In a flooded ROV motor, this fixed part carries the winding and both bearings. Datum: its face on the bracket; lengths count rearward, in mm.
- Bracket: 14 bore, 5.5 thick; four M3 screws on a 25 circle reach 4.5 past the face.
- Two bearings, 5 × 11 × 5, outer ends at −6 and 28, replaceable without heat. Their outer rings' end faces begin at 9.5.
- Winding core: 31 outside, from 11.6 to 24.9, bore 14 with a flat 6.5 from the axis.
- Wiring board: 30.6 across, 1 thick, front face at 8, hole 16.3 with a flat 6.65 from the axis.
- Rotor: 40 across, open end at 10.8, and up to 0.15 further rearward when it runs astern (end play); grit wider than 0.45 must stay out.
- Three 3 mm leads, side by side at 4 pitch, leave radially at 6, through a rubber grommet 13.7 × 5.7 × 3 that needs squeezing.
- Epoxy, 31.6 across, is cast round winding and board.
- 48 N either way, 0.87 N m, sea water; 800 a year.

Both bearings must share one axis, so tube and seats are turned in one chucking from 6061-T6, which also carries heat to the water. The seats are 11.02 mm for retainer, each with a shoulder that takes thrust inward. Between them the bore is 10.2 mm. That leaves 0.35 mm of each outer ring's face open to a drift, so bearings come out cold.

One flat on the tube clocks core and board. The rim ends at 10.55 mm and leaves a 0.25 mm seam to the rotor. A cup inside it holds the epoxy. Astern, end play opens the seam to as much as 0.4 mm, which still keeps out grit wider than 0.45 mm. With a rim that ends at 10.4 mm it would open to 0.55 mm, 0.1 mm over the limit. The epoxy's mould stands on the rim and on the tube's end, so its designer is asked for 17.45 mm between those two faces.

The leads leave through a channel 4 mm high that widens to a 5.4 mm port. The step is the grommet's shoulder, and metal closes the port all round, so the rubber is squeezed on every side. The M3 holes stand at 45° to the leads and clear the channel by 1.4 mm. They are 6.1 mm deep, 0.9 mm short of the cup's floor. Black anodising protects the outside.

The model, in build123d:

```python
"""Stator base."""

import functools
from build123d import *

EDGE = 0.3  # broken edges and lead-ins
M3 = 3
M3_PITCH = 0.5
HOLE_EDGE = 0.2
UPRIGHT_T = 5.5
PILOT_D, PILOT_L, PILOT_PLAY = 14, UPRIGHT_T + 0.5, 0.04  # passes right through, so that the rotor's clip lies in the open
MOTOR_PCD, MOTOR_SCREWS = 25, 4
MOTOR_D = 40
BASE_L, BASE_CHAMFER, SEAM = 10.55, 3, 0.25  # end play opens the seam to 0.4 astern
CAN_L = 16.2
CAN_AT = BASE_L + SEAM
BEARING_D = 11
BEARING_W = 5
TUBE_D, TUBE_END, TUBE_FLAT = 14, 28, 6.5
TUBE_BORE = 10.2  # leaves 0.35 of each outer ring's face free for a drift
SEAT_D = BEARING_D + 0.02
GLUE = 0.04  # play of a bonded seat
CUP_FLOOR, LEDGE_D, BOARD_AT, SHOULDER_D = 7, 18, 8, 16
BASE_HOLE_DEPTH, BASE_THREAD = 6.1, 5.3
EXIT_ANGLE = 45  # from the leads, which leave along +x, to the nearest M3 hole
LEAD_PITCH = 4
LEAD_AT = 6
CHANNEL_H, CHANNEL_END = 4, 8.5  # way of the leads through the base's wall
PORT_H = 5.4
GROMMET_X = 16
SPIGOT_L = 6
MAGNET_L = 13.5
POCKET_DEPTH = 4
MAGNET_AT = CAN_L - SPIGOT_L + POCKET_DEPTH - MAGNET_L  # from the can's open end
CORE_D = 31
CORE_L = 13.3  # within 0.2
CORE_AT = CAN_AT + MAGNET_AT + (MAGNET_L - CORE_L) / 2
SKIN = 0.3
POTTING_D = CORE_D + 2 * SKIN
BOTTOM = (Align.CENTER, Align.CENTER, Align.MIN)


def rounded(corners, plane=Plane.XY):
    """A sketch through corners (x, y) or (x, y, radius)."""
    with BuildSketch() as shape:
        with BuildLine():
            Polyline([c[:2] for c in corners], close=True)
        make_face()
        for x, y, radius in (c for c in corners if len(c) > 2 and c[2]):
            fillet(shape.vertices().sort_by_distance((x, y, 0))[0], radius)
    face = shape.face()
    return plane * (face if face.normal_at().Z > 0 else -face)


def turned(profile):
    """The half section (radius, z) of a round piece."""
    return rounded(profile, Plane.XZ)


def round_the_leads(height):
    """An oblong round the three leads."""
    with BuildSketch() as oblong:
        SlotCenterToCenter(2 * LEAD_PITCH, height)
    return oblong.face()


def across_leads(x):
    return Plane((x, 0, LEAD_AT), x_dir=(0, 1, 0), z_dir=(1, 0, 0))


@functools.cache
def make_stator_base():
    pilot, tube, seat, rim = (PILOT_D - PILOT_PLAY) / 2, (TUBE_D - GLUE) / 2, SEAT_D / 2, MOTOR_D / 2
    with BuildPart() as base:
        revolve(turned([
            (seat + EDGE, -PILOT_L), (pilot - EDGE, -PILOT_L), (pilot, EDGE - PILOT_L), (pilot, 0), (rim - BASE_CHAMFER, 0), (rim, BASE_CHAMFER),
            (rim, BASE_L - HOLE_EDGE), (rim - HOLE_EDGE, BASE_L), (POTTING_D / 2, BASE_L), (POTTING_D / 2, CUP_FLOOR), (LEDGE_D / 2, CUP_FLOOR),
            (LEDGE_D / 2, BOARD_AT), (SHOULDER_D / 2, BOARD_AT), (SHOULDER_D / 2, CORE_AT), (tube, CORE_AT), (tube, TUBE_END - EDGE), (tube - EDGE, TUBE_END),
            (seat + EDGE, TUBE_END), (seat, TUBE_END - EDGE), (seat, TUBE_END - BEARING_W), (TUBE_BORE / 2, TUBE_END - BEARING_W),
            (TUBE_BORE / 2, BEARING_W - PILOT_L), (seat, BEARING_W - PILOT_L), (seat, EDGE - PILOT_L)]), Axis.Z)
        # One flat clocks the core and the board
        with Locations((TUBE_FLAT - GLUE / 2, 0, BOARD_AT)):
            Box(SHOULDER_D / 2 - TUBE_FLAT + 1, SHOULDER_D, TUBE_END, align=(Align.MIN, Align.CENTER, Align.MIN), mode=Mode.SUBTRACT)
        for x, height in ((CHANNEL_END, CHANNEL_H), (GROMMET_X, PORT_H)):
            extrude(across_leads(x) * round_the_leads(height), amount=rim, mode=Mode.SUBTRACT)
        with PolarLocations(MOTOR_PCD / 2, MOTOR_SCREWS, EXIT_ANGLE):
            Cylinder(M3 / 2, BASE_THREAD, align=BOTTOM, mode=Mode.SUBTRACT)
            Cylinder((M3 - M3_PITCH) / 2, BASE_HOLE_DEPTH, align=BOTTOM, mode=Mode.SUBTRACT)
    return base.part


result = make_stator_base()
```
